- Carries a robot's tool flange on its last joint, and holds the operator's buttons and sockets.
- Datum: wrist centre, z toward the tool, which usually points down.
- Joint: a torque sensor seated at z = 133, with a 116 pilot 3 deep, eight M5 on 104 and a 4 mm dowel.
- The wrist's fixed nose is 140 across and reaches into the drum. The wrist's body ends at z = 89. The joint's seal lies inside, and no water may stand on it.
- Tool flange: seats at z = 186 with a 128 spigot, an O-ring, six M4 on 142 and a 4 mm dowel.
- Seven fittings round the side: two M12, four M16 and one M14. Each needs a flat seat and 11 mm of thread.
- Load: 20 kg, 58.8 N m of bending, 29.4 N m of torque.
- IP67.

Every main interface is round and on one axis, so the drum is turned from 6061-T6 tube, 158 across and 96 long.

An 8 mm flange inside takes the sensor's screws. On the wrist side a 7 mm skirt covers the nose with 2 mm of gap all round, and stops 1 mm short of the wrist's body. With the tool down that skirt is a cup round the seal, so a 5 mm hole at the back, sunk into the skirt's floor, lets water out.

The fittings settle the wall on the tool side. Their flats lie 75 from the axis and the bore's radius is 64, which leaves exactly 11 mm of thread. All seven stand at one height, z = 157, so the part is only indexed between holes. The O-ring's groove is a step at the mouth of the bore, cut in the same turning.

CAD program (CadQuery, mm):

```python
"""Flange drum."""

import math
import cadquery as cq

PITCH = {3: 0.5, 4: 0.7, 5: 0.8, 6: 1, 8: 1.25, 16: 2}
TAP_DRILL = {3: 2.5, 4: 3.3, 5: 4.2, 6: 5, 8: 6.8, 16: 14}
CLEARANCE = {3: 3.4, 4: 4.5, 5: 5.5, 6: 6.6, 8: 9, 16: 18, 20: 24}
LEAD_IN = 0.5
PRESS_FIT, DOWEL_PLAY = 0.02, 0.02  # in reamed holes
SMALL = dict(out_z=19, sensor_t=12, recess=3, bolts=8,
             sensor=116, link_pcd=104, link_screw=(5, 20), link_bore=93, link_t=8, dowel=(4, 12))
SMALL["top"] = SMALL["out_z"] + SMALL["sensor_t"]  # the next link seats here
SMALL["link_face"] = SMALL["top"] - SMALL["recess"]
DRUM_R = 79
J6_SEAT = 102
WRIST_SEAM = 89
COVER_THREAD = 9
DRUM_END, DRUM_END_R, SKIRT_R, DRUM_BORE_R, PORT_DROP, PORT_SEAT = 186, 77, 72, 64, 157, 75
PORTS = dict(move=(-146, 12, 1), tool=(-118, 12, 1), io=(-90, 16, 1.5), teach=(-46, 16, 1), ethernet=(-18, 16, 1.5), air=(34, 14, 1),
             gripper=(120, 16, 1.5))  # angle, thread, pitch; the gripper's socket is at the back
PORT_FACE = 8  # a spot face is this much wider than its thread
DRAIN = dict(angle=150, d=5, drop=J6_SEAT + SMALL["link_face"] + 2, depth=17)  # at the back, sunk into the skirt's floor, so that no water stands on the seal of J6
FLANGE_SCREW_R = 71
FLANGE_SCREWS = 6
O_RING = 2
FLANGE_DOWEL = 4


def polar(r, angle):
    return r * math.cos(math.radians(angle)), r * math.sin(math.radians(angle))


def chamfered(points, *which, size=LEAD_IN):
    """The half section with the numbered corners chamfered."""
    out = []
    for k, p in enumerate(points):
        neighbours = (points[k - 1], points[(k + 1) % len(points)])
        out += [tuple(p[i] + (q[i] - p[i]) * size / math.dist(p, q) for i in (0, 1)) for q in neighbours] if k in which else [p]
    return out


def radial(r, angle, z):
    """A workplane that faces outwards at radius r, the angle counted clockwise from the x axis."""
    x, y = polar(r, -angle)
    return cq.Workplane(cq.Plane(origin=(x, y, z), xDir=(-y, x, 0), normal=(x, y, 0)))


def flange_drum_section():
    d, top = SMALL, WRIST_SEAM + 1
    face, seat = J6_SEAT + d["link_face"], J6_SEAT + d["top"]
    groove_r, groove_z = DRUM_BORE_R + 0.8 * O_RING, DRUM_END - 1.35 * O_RING
    return chamfered([(SKIRT_R, top), (DRUM_R, top), (DRUM_R, seat), (DRUM_END_R, DRUM_END), (groove_r, DRUM_END), (groove_r, groove_z), (DRUM_BORE_R, groove_z), (DRUM_BORE_R, seat + d["link_t"]),
                      (d["link_bore"] / 2, seat + d["link_t"]), (d["link_bore"] / 2, seat), (d["sensor"] / 2, seat), (d["sensor"] / 2, face), (SKIRT_R, face)], 0, 1, 3, 11)


drum = cq.Workplane("XZ").polyline(flange_drum_section()).close().revolve(360, (0, 0, 0), (0, 1, 0))

# screws and dowel of the sensor
seat = cq.Workplane("XY", origin=(0, 0, J6_SEAT + SMALL["top"]))
drum = drum.cut(
    seat.polarArray(SMALL["link_pcd"] / 2, 180 / SMALL["bolts"], 360, SMALL["bolts"])
    .circle(CLEARANCE[SMALL["link_screw"][0]] / 2)
    .extrude(SMALL["link_t"])
)
drum = drum.cut(seat.moveTo(-SMALL["link_pcd"] / 2, 0).circle((SMALL["dowel"][0] + DOWEL_PLAY) / 2).extrude(SMALL["link_t"]))

# blind threads and dowel of the flange
end = cq.Workplane("XY", origin=(0, 0, DRUM_END))
for d, depth in ((TAP_DRILL[4], COVER_THREAD + 2 * PITCH[4]), (4, COVER_THREAD)):
    drum = drum.cut(end.polarArray(FLANGE_SCREW_R, 180 / FLANGE_SCREWS, 360, FLANGE_SCREWS).circle(d / 2).extrude(-depth))
drum = drum.cut(end.moveTo(FLANGE_SCREW_R, 0).circle((FLANGE_DOWEL - PRESS_FIT) / 2).extrude(-COVER_THREAD))

for angle, thread, _ in PORTS.values():
    port = radial(PORT_SEAT, angle, PORT_DROP)
    drum = drum.cut(port.circle((thread + PORT_FACE) / 2).extrude(5))
    drum = drum.cut(port.circle(thread / 2).extrude(-(PORT_SEAT - DRUM_BORE_R + 2)))

drum = drum.cut(radial(DRUM_R, DRAIN["angle"], DRAIN["drop"]).circle(DRAIN["d"] / 2).extrude(-DRAIN["depth"]))

result = drum
```
